This part links one steered drive wheel and two castors, and swings ±3.5° under the frame. The datum is the pivot line: x towards the robot's end, y from the middle line, z up.

- Castors: 104 mm square plates, tops at z 35, centres at x 95, y ±225, M8 bolts on an 80 mm square.
- Drive unit: four 25 mm posts with 13.6 mm spigots, at x 43, y ±131 and x -173, y ±158. From z 35 to z 56 it turns within a 150 mm radius about x -88; below z 15 its traction motor swings out to 196 mm.
- Hinge lugs join from below, outer faces at y ±198. Frame plates stand at y ±201.5, up to x 30.
- Overhead plate at z 56, up to x 153, open within y ±190 from x 85 back to x -198. It must serve as the stop both ways.

The wheel pushes up with 2.6 kN, each castor with up to 1.9 kN. 300 a year, indoors.

Castors, lugs and posts all join at one level, so a single flat plate will do: 12 mm S355, laser-cut, its underside on the castors at z 35. A 316 mm bore clears the turning drive unit by 8 mm and makes the plate a horseshoe.

The stops cost nothing, because the outline makes them. The top is at z 47, and an edge meets the overhead plate at 3.5° when it lies (56 - 47 cos 3.5°) / sin 3.5° = 149 mm from the pivot. I end the nose and the shoulders there.

Beside the drive axis each arm is 40 mm wide. The rear post pulls with 0.79 kN. Where the lug's support begins, 110 mm away, the arm is 42 mm wide, and 6 x 87,000 / (42 x 12²) gives 86 MPa. That leaves room for shocks.

Each arm runs into its castor pad on a 15 mm radius, since a sharp corner there would start a crack. The castor holes are tapped M8.

The part in CadQuery (millimetres):

```python
"""Rocker. A horseshoe round the steering gear, with a pad for each castor; its nose and its shoulders are the stops.

The origin is on the drive unit's steering axis, at the plate's underside: x -88, z 35 from the pivot line.
"""

import math
import cadquery as cq


def corners_of(length, width, x=0, y=0):
    return [(x + i * length / 2, y + j * width / 2) for i in (-1, 1) for j in (-1, 1)]


UNIT_X = 552
DECK_HOLE_PITCH = 262
SHELF_Z = 156
SHELF_OPENING = (725, 190)
CASTOR_AT = (735, 225)
CASTOR_H = 135
CASTOR_BOLTS = corners_of(80, 80)
CASTOR_PLATE = 104
DECK_HOLES = corners_of(DECK_HOLE_PITCH, DECK_HOLE_PITCH)
PIVOT_X, PIVOT_Z, ROCK = 88, 100, 3.5
ROCKER_Z, ROCKER_T, ROCKER_HALF, ROCKER_BORE, ROCKER_BEAM_X = CASTOR_H, 12, 198, 316, 196
ROCKER_TOP = ROCKER_Z + ROCKER_T
ROCKER_NECK_R = 15  # where each castor's pad runs into the arm
ROCKER_REACH = (SHELF_Z - PIVOT_Z - (ROCKER_TOP - PIVOT_Z) * math.cos(math.radians(ROCK))) / math.sin(math.radians(ROCK))
ROCKER_CASTORS = [(CASTOR_AT[0] - UNIT_X, side * CASTOR_AT[1]) for side in (-1, 1)]
POSTS = [*DECK_HOLES[2:], (-85, -158), (-85, 158)]
POST_FOOT = 14


def at_neck(edge):
    center = edge.Center()
    return math.dist((center.x, abs(center.y)), neck) < 0.01


(castor_x, castor_y), (post_x, post_y), half = ROCKER_CASTORS[1], POSTS[3], CASTOR_PLATE / 2
nose, shoulder, tail = PIVOT_X + ROCKER_REACH, PIVOT_X - ROCKER_REACH, post_x - 17
neck = (castor_x - half, ROCKER_HALF)
side = [(ROCKER_BEAM_X, castor_y - half - 25), (nose, castor_y - half), (nose, castor_y + half), (castor_x - half, castor_y + half), neck,
        (shoulder, ROCKER_HALF), (shoulder, SHELF_OPENING[1] - 4), (tail, post_y + 14), (tail, post_y - 18)]

# the horseshoe's mouth, where the bore runs out through the arms' inner edges
mouth_y = post_y - 18
mouth_x = -math.sqrt((ROCKER_BORE / 2) ** 2 - mouth_y**2)

rocker = (
    cq.Workplane("XY")
    .moveTo(mouth_x, -mouth_y)
    .threePointArc((ROCKER_BORE / 2, 0), (mouth_x, mouth_y))
    .polyline([*side[::-1], *[(x, -y) for x, y in side]], includeCurrent=True)
    .close()
    .extrude(ROCKER_T)
)
rocker = rocker.edges("|Z").filter(lambda edge: not at_neck(edge)).fillet(4)
rocker = rocker.edges("|Z").filter(at_neck).fillet(ROCKER_NECK_R)

castor_bolts = [(x + dx, y + dy) for x, y in ROCKER_CASTORS for dx, dy in CASTOR_BOLTS]
for d, points in ((POST_FOOT, POSTS), (64, ROCKER_CASTORS), (8, castor_bolts)):
    rocker = rocker.faces(">Z").workplane(origin=(0, 0, 0)).pushPoints(points).hole(d)

result = rocker
```
